- Housing of a three-finger air gripper: holds its cylinder, guides its jaws, keeps coolant out (IP67). 300 a year.
- Datum: mounting seat z = 0, gripper axis; jaws at 0°, 120°, 240°.
- Below: a cap closes the cylinder at z 7. The piston runs in ⌀80 up to z 31; its ⌀18 rod needs a ⌀25 bush.
- Jaws: 21.2 wide, 27.93 over two ribs a side at z 38 to 41.5 and 46 to 49.5; foot down to z 30.5; 10 mm travel. Round outer jaws ⌀29.85 at z 42, X-ring seat ⌀34.4. A wedge hub on the rod drives them from the slots' middle: three arms 21 wide, out to radius 31.5, between z 35.5 and 59.5.
- Above: cover at z 61; three spring-loaded pins, ⌀11.92, at radius 25 between the jaws, down to z 33.5.
- Six M4 x 50 mounting screws, driven from the fingers' side. Two switches beside the piston.
- Air: both lines come up through the cap; the closing line runs on through the housing to the cylinder's roof. Two G1/8 side ports at 180° can serve instead, and are plugged here. The jaws' room breathes through the cap at 240° and has a plugged M5 purge port.
- 8 bar; each jaw presses on its guides with 1,270 N.

One block of 7075-T6 does all three jobs, so cylinder, guides and seal seats need no joints between them. It is milled from the cylinder side, the jaw side, the arm ends and two flanks. Hard anodising sealed with PTFE makes the running surface of bore and guides, without liners.

The slots stop at radius 59.5 and the arms are closed beyond. Each X-ring then lies in a plain bore, and the cover's O-ring in one unbroken groove. The jaws go in through a 32 mm bore in each arm's end. Their farthest corner is 15.84 mm from its axis, so 0.16 mm is left.

The floor under the slots is 4 mm, and 2.5 mm under the pins. A side port leaves 1.6 mm to the bore; a whole ring so thin would see 0.8 x 40 / 1.6 = 20 MPa. Between the arms the upper part falls back to a valley, which saves weight. The mounting screws sink into the deck there, in reach of a long key.

CAD program (CadQuery, mm):

```python
"""Body."""

import cadquery as cq
from math import cos, hypot, radians, sin, sqrt

PITCH = {2.5: 0.45, 3: 0.5, 4: 0.7, 5: 0.8, 6: 1, 8: 1.25}
CLEARANCE = {2.5: 2.7, 3: 3.4, 4: 4.5, 5: 5.5, 6: 6.6, 8: 9}
G18_D = 9.728
G18_CORE = 8.8
GLAND = 1.15
GLAND_ROOM, GROOVE_W = 4, 2  # a face O-ring's round seat is this much wider than the ring's bore, and the cover ring's groove so wide
DOWEL_GRIP = 0.02
LEAD_IN = 0.4
ARMS = (0, 120, 240)
FLANKS = LABEL_SIDE, PORT_SIDE, SENSOR_SIDE = (60, 180, 300)
CAP_T, ARM_Z, DECK_Z, DECK_TOP, TOP = 7, 23, 32.5, 44.5, 61
JAW_Z = (ARM_Z + TOP) / 2
FLANK_R, BASE_FLANK, DECK_FLANK = 49.5, 54, 74  # the three flanks, and their widths at base and deck
BASE_R, DECK_R, ROOT_R, VALLEY_R = 52, 58, 45.5, 33  # the guide housing falls back from the arms' roots to a valley
ARM_W, ARM_R, ARM_EDGE = 41, 71.5, 1.5
ARM_FILLET, UPPER_FILLET = 4.2, 9
EDGE_FROM, EDGE_RUN_OUT = 56.5, 2  # the rounding under each arm ends short of the cylinder block
FLUTE_D, FLUTE_R = 9.5, 51  # groove under each arm
SENSOR_D, SENSOR_AT = 8, (47.5, 11)
LABEL_L, LABEL_W, LABEL_Z, LABEL_DEPTH = 22, 9.5, 31.5, 0.5
PORT_ACROSS, PORT_A_Z, PORT_B_Z, PORT_MOUTH = 16, 19.5, 33, 11
PORT_THREAD = 7.5
PORT_DEPTH = 9.5
PURGE_ACROSS, PURGE_Z = 21, 38
PURGE_THREAD = 6.5
PURGE_DEPTH = 27
BORE = 80
ROOF_Z = 31
PASSAGE_D, PASSAGE_AT = 3, (41.5, 19)  # from the cap up to the side ports
ROOF_HOLE_D, ROOF_HOLE_R, ROOF_HOLE_Z = 4, 33.5, 34  # from port B into the roof
BREATHER_AT = (45, -9)
MOUNT_R, MOUNT_ACROSS = 44.4, (22, 7.5, 22)  # two M4 screws on each flank, sunk in the deck and driven from the jaws' side
MOUNT_Z = 40
CAP_SCREW_AT = (46, 18)
CAP_SCREW_THREAD = 9
CAP_SINK_D = 7.5
DOWEL_D = 5
DOWEL_IN = 7
DOWEL_AT = (47.5, 10)
BUSH_D = 25
SLOT_W, SLOT_Z, SLOT_END, SLOT_FILLET, CENTRE_D = 22, 35, 59.5, 4.2, 28  # the arm is closed beyond the slot's end
GUIDE_W = 28
GUIDE_ZS = (38, 46)
GUIDE_H = 3.5
SPUR_ROOM_R, SPUR_ROOM_Z = 42.5, 30
RAM_ROOM_D, RAM_ROOM_R = 32, 54  # the base jaw goes in through this bore
PLATE_T = 2.5
PLATE_SCREW_AT = (17.5, 16)
PLATE_THREAD = 7.5
BODY_R = ARM_R - PLATE_T
LIP_D = 34.4
LIP_W = 3
BACKING_T = 1.2
COVER_RING_OUT = 2
COVER_RING_FILLET = 10
COVER_SCREWS = ((33, 16.5), (62.5, 13.6))
COVER_THREAD = 6.3
PIN_R = 25
POCKET_D, POCKET_Z = 12, 33.5
PIN_BUSH_D = 12.6
PIN_BUSH_SEAT = 2.5


def turned(place, angle):
    """A place (along, across) on the arm or flank at that angle, as x and y."""
    a = radians(angle)
    return (place[0] * cos(a) - place[1] * sin(a), place[0] * sin(a) + place[1] * cos(a))


def both(place):
    return [place, (place[0], -place[1])]


def thrice(places, angles=ARMS):
    return [turned(place, angle) for angle in angles for place in places]


def corners(x, y):
    return [(x, y), (-x, y), (-x, -y), (x, -y)]


def facing(angle, r, z):
    """The frame of a face at radius r that looks outward at that angle: x across, y along the gripper."""
    return cq.Location(cq.Plane((*turned((r, 0), angle), z), (*turned((0, 1), angle), 0), (*turned((1, 0), angle), 0)))


def under(places, z):
    """Frames at these places on a face at height z that looks down."""
    return [cq.Location((x, y, z), (1, 0, 0), 180) for x, y in places]


def above(places, z):
    return [cq.Location((x, y, z)) for x, y in places]


MOUNT_HOLES = [turned(place, angle) for angle, across in zip(FLANKS, MOUNT_ACROSS) for place in both((MOUNT_R, across))]
CAP_HOLES = thrice([CAP_SCREW_AT])
DOWEL_HOLES = thrice([DOWEL_AT], ARMS[:2])
SENSOR_HOLES = thrice(both(SENSOR_AT), [SENSOR_SIDE])
PASSAGES = thrice(both(PASSAGE_AT), [PORT_SIDE])
ROOF_HOLE = turned((ROOF_HOLE_R, -PORT_ACROSS), PORT_SIDE)
BREATHER = turned(BREATHER_AT, ARMS[2])
PIN_HOLES = thrice([(PIN_R, 0)], FLANKS)
COVER_HOLES = thrice([place for at in COVER_SCREWS for place in both(at)])
PLATE_HOLES = corners(*PLATE_SCREW_AT)
SIDE_PORTS = [facing(PORT_SIDE, FLANK_R, z) * cq.Location((across, 0, 0)) for across, z in ((PORT_ACROSS, PORT_A_Z), (-PORT_ACROSS, PORT_B_Z))]
PURGE_PORT = facing(PORT_SIDE, FLANK_R, PURGE_Z) * cq.Location((PURGE_ACROSS, 0, 0))


def core_depth(d, thread):
    return round(thread + 2 * PITCH[d], 1)


def cut_at(body, places, tool):
    return body.cut(cq.Workplane().pushPoints(places).eachpoint(lambda place: tool.moved(place)))


def hole(body, places, d, depth):
    return cut_at(body, places, cq.Workplane().circle(d / 2).extrude(-depth).val())


def cone(body, places, d, down_to):
    """A 90 degree countersink or lead-in."""
    depth = (d - down_to) / 2
    return cut_at(body, places, cq.Solid.makeCone(down_to / 2, d / 2, depth, cq.Vector(0, 0, -depth), cq.Vector(0, 0, 1)))


def tapped(body, places, d, thread):
    body = hole(body, places, d, thread)
    return hole(body, places, d - PITCH[d], core_depth(d, thread))


def lead_in(body, places, d, size=LEAD_IN):
    return cone(body, places, d + 2 * size, d - size)


def rounded(solid, places, radius):
    """The solid with its upright edges at these places rounded."""
    return (
        solid.edges("|Z")
        .filter(lambda e: any(hypot(e.Center().x - x, e.Center().y - y) < 0.01 for x, y in places))
        .fillet(radius)
    )


def armed(half, low, high, radius=0, root=0):
    """A three-armed block from the corners of one side of an arm, outermost first; the corner numbered root is rounded."""
    points = thrice([(r, -t) for r, t in half[::-1]] + [(r, t) for r, t in half if abs(t - r * sqrt(3)) > 0.01])
    block = cq.Workplane(origin=(0, 0, low)).polyline(points).close().extrude(high - low)
    return rounded(block, thrice(both(half[root])), radius) if radius else block


def star_of(width, r, low, high, radius=0):
    return armed([(r, width / 2), (width / 2 / sqrt(3), width / 2)], low, high, radius, 1)


def flank_corner(width):
    return turned((FLANK_R, -width / 2), LABEL_SIDE)


def base_block():
    flutes = (
        cq.Workplane(origin=(0, 0, CAP_T))
        .polarArray(FLUTE_R + FLUTE_D / 2, 0, 360, 3)
        .slot2D(2 * FLUTE_D, FLUTE_D)
        .extrude(ARM_Z - CAP_T)
    )
    return armed([(BASE_R, ARM_W / 2), flank_corner(BASE_FLANK)], CAP_T, ARM_Z).cut(flutes)


def arm_block():
    return armed([(BODY_R, ARM_W / 2), (BASE_R, ARM_W / 2), flank_corner(BASE_FLANK)], ARM_Z, DECK_Z, ARM_FILLET, 1)


def deck_block():
    return armed([(BODY_R, ARM_W / 2), (DECK_R, ARM_W / 2), flank_corner(DECK_FLANK)], DECK_Z, DECK_TOP, ARM_FILLET, 1)


def upper_block():
    root, valley = (ROOT_R, ARM_W / 2), turned((VALLEY_R, 0), LABEL_SIDE)
    block = armed([(BODY_R, ARM_W / 2), root, valley], DECK_TOP, TOP)
    return rounded(block, thrice([*both(root), valley]), UPPER_FILLET)


def slots(low, high, out=0, root=0):
    """The three slots, or a block with its sides so far outside them."""
    block = star_of(SLOT_W + 2 * out, SLOT_END + out, low, high, root)
    return rounded(block, thrice(both((SLOT_END + out, SLOT_W / 2 + out))), SLOT_FILLET + out)


def cover_ring_block(out=0):
    return slots(TOP - GLAND, TOP, COVER_RING_OUT + out, COVER_RING_FILLET - out)


def edge_rounding():
    """What is taken off the lower edge of an arm, from its run-out along +x."""
    reach = EDGE_RUN_OUT + ARM_EDGE
    mid = ARM_EDGE * sqrt(0.5)
    section = (
        cq.Workplane("YZ")
        .moveTo(0, 0)
        .lineTo(reach, 0)
        .threePointArc((reach - mid, ARM_EDGE - mid), (EDGE_RUN_OUT, ARM_EDGE))
        .lineTo(0, ARM_EDGE)
        .close()
    )
    along = section.extrude(ARM_R - EDGE_FROM).mirror("XZ", union=True)
    run_out = section.toPending().revolve(180, (0, 0, 0), (0, 1, 0))
    return along.union(run_out)


body = base_block().union(arm_block()).union(deck_block()).union(upper_block())
body = (
    body.faces(">Z")
    .edges()
    .filter(lambda e: hypot(e.Center().x, e.Center().y) < BODY_R - 1)
    .fillet(ARM_EDGE)
)
run_outs = [
    cq.Location((0, 0, 0), (0, 0, 1), angle) * at
    for angle in ARMS
    for at in above(both((EDGE_FROM, ARM_W / 2 + EDGE_RUN_OUT)), ARM_Z)
]
body = cut_at(body, run_outs, edge_rounding().val())
body = hole(body, above(SENSOR_HOLES, DECK_TOP), SENSOR_D, DECK_TOP)
label = cq.Workplane().slot2D(LABEL_L, LABEL_W).extrude(-LABEL_DEPTH)
body = cut_at(body, [facing(LABEL_SIDE, FLANK_R, LABEL_Z)], label.val())

# Cylinder
base = under([(0, 0)], CAP_T)
body = hole(body, base, BORE, ROOF_Z - CAP_T)
body = hole(body, base, BORE + GLAND_ROOM, GLAND)
body = lead_in(body, under([(0, 0)], CAP_T + GLAND), BORE)
body = hole(body, base, BUSH_D, SLOT_Z - CAP_T)
body = hole(body, above(MOUNT_HOLES, DECK_TOP), CLEARANCE[4], DECK_TOP)
body = hole(body, above(MOUNT_HOLES, DECK_TOP), CAP_SINK_D, DECK_TOP - MOUNT_Z)
body = tapped(body, under(CAP_HOLES, CAP_T), 4, CAP_SCREW_THREAD)
body = hole(body, under(DOWEL_HOLES, CAP_T), DOWEL_D - DOWEL_GRIP, DOWEL_IN)
body = lead_in(body, under(DOWEL_HOLES, CAP_T), DOWEL_D)

# Air: A opens the jaws, B closes them
for port, passage, z in zip(SIDE_PORTS, PASSAGES, (PORT_A_Z, PORT_B_Z)):
    body = hole(body, [port], G18_D, PORT_THREAD)
    body = hole(body, [port], G18_CORE, PORT_DEPTH)
    body = cone(body, [port], PORT_MOUTH, G18_CORE)
    body = hole(body, under([passage], 0), PASSAGE_D, z)
body = hole(body, [SIDE_PORTS[1] * cq.Location((0, ROOF_HOLE_Z - PORT_B_Z, 0))], PASSAGE_D, FLANK_R - ROOF_HOLE_R)
body = hole(body, under([ROOF_HOLE], ROOF_Z), ROOF_HOLE_D, ROOF_HOLE_Z + PASSAGE_D / 2 - ROOF_Z)
body = tapped(body, [PURGE_PORT], 5, PURGE_THREAD)
body = hole(body, [PURGE_PORT], PASSAGE_D, PURGE_DEPTH)
body = hole(body, under([BREATHER], 0), PASSAGE_D, SPUR_ROOM_Z)

# T-slots and the rooms of the outer jaws
body = body.cut(slots(SLOT_Z, SLOT_Z + TOP))
for z in GUIDE_ZS:
    body = body.cut(star_of(GUIDE_W, SLOT_END, z, z + GUIDE_H))
spur_rooms = (
    cq.Workplane(origin=(0, 0, SPUR_ROOM_Z))
    .polarArray((SPUR_ROOM_R + SLOT_END) / 2, 0, 360, 3)
    .rect(SLOT_END - SPUR_ROOM_R, SLOT_W)
    .extrude(SLOT_Z - SPUR_ROOM_Z)
    .edges("|Z")
    .fillet(SLOT_FILLET)
)
body = body.cut(spur_rooms)
body = hole(body, above([(0, 0)], TOP), CENTRE_D, TOP - SLOT_Z)
ends = [facing(angle, BODY_R, JAW_Z) for angle in ARMS]
body = hole(body, ends, RAM_ROOM_D, BODY_R - RAM_ROOM_R)
body = hole(body, ends, LIP_D, LIP_W + BACKING_T)
body = lead_in(body, ends, LIP_D)
body = tapped(body, [end * cq.Location((x, y, 0)) for end in ends for x, y in PLATE_HOLES], 3, PLATE_THREAD)

# The cover's face and the ejector's pockets
body = body.cut(cover_ring_block(GROOVE_W / 2).cut(cover_ring_block(-GROOVE_W / 2)))
body = tapped(body, above(COVER_HOLES, TOP), 2.5, COVER_THREAD)
body = hole(body, above(PIN_HOLES, TOP), POCKET_D, TOP - POCKET_Z)
body = hole(body, above(PIN_HOLES, TOP), PIN_BUSH_D, PIN_BUSH_SEAT)
body = lead_in(body, above(PIN_HOLES, TOP), PIN_BUSH_D, 0.3)

result = body
```
